A mobile robot's rear caster hangs on a lever that rocks on a fixed 25 mm pin, and this part carries the pin's inner end. Measured from the pin's axis, the steel base plate's top is 39 mm below and a steel cross wall is 31 mm behind; the chassis rail that carries the other end stands 76 mm away, face to face. The pin's head, 48 mm across and 4 mm thick, lies on the side away from the rail and is kept from turning by an M5 screw 13 mm behind and 13 mm below the axis. At worst the part takes 2.2 kN across the pin and 0.8 kN along it. The two pin seats must be in line once the chassis is complete. 800 are needed a year.

The load is small, but the pin's two seats have to line up. A laser-cut S235 plate, welded to both the base plate and the cross wall, does this without a foot of its own. Its 25 mm bore is reamed together with the rail's after welding, when the plates have stopped moving.

The plate is 15 mm thick. The 0.8 kN along the pin acts 39 mm above the base, which gives 31 Nm on a section 57 mm wide: about 15 MPa, even if the wall weld is ignored. So the plate hardly leans.

Its rear edge rises 40 mm above the axis, for a longer weld on the wall. The top slopes down toward the front, where less height is needed, and ends in a 16 mm radius. The M5 thread goes straight into the plate and needs no nut.

CAD program (CadQuery, mm):

```python
"""Rear cheek. x runs rearward from the drive wheels' axle and y up from the ground under the wheels; the pin's axis is at REAR_PIVOT."""

import cadquery as cq

BASE_Z, BASE_T = 25, 6
FLOOR = BASE_Z + BASE_T
REAR_WALL = 326
REAR_PIVOT = (295, 70)
PIVOT_D = 25
PIN_SCREW = (13, -13)
REAR_CHEEK_T = 15

x, z = REAR_PIVOT
result = (
    cq.Workplane("XY")
    .polyline([(x - 26, FLOOR), (REAR_WALL, FLOOR), (REAR_WALL, z + 40), (x - 26, z + 20)])
    .close()
    .extrude(REAR_CHEEK_T)
    .edges("|Z").edges("<X").edges(">Y")
    .fillet(16)
    .faces(">Z")
    .workplane(origin=(0, 0, REAR_CHEEK_T))
    .pushPoints([REAR_PIVOT])
    .hole(PIVOT_D)
    .pushPoints([(x + PIN_SCREW[0], z + PIN_SCREW[1])])
    .hole(5)
)
```
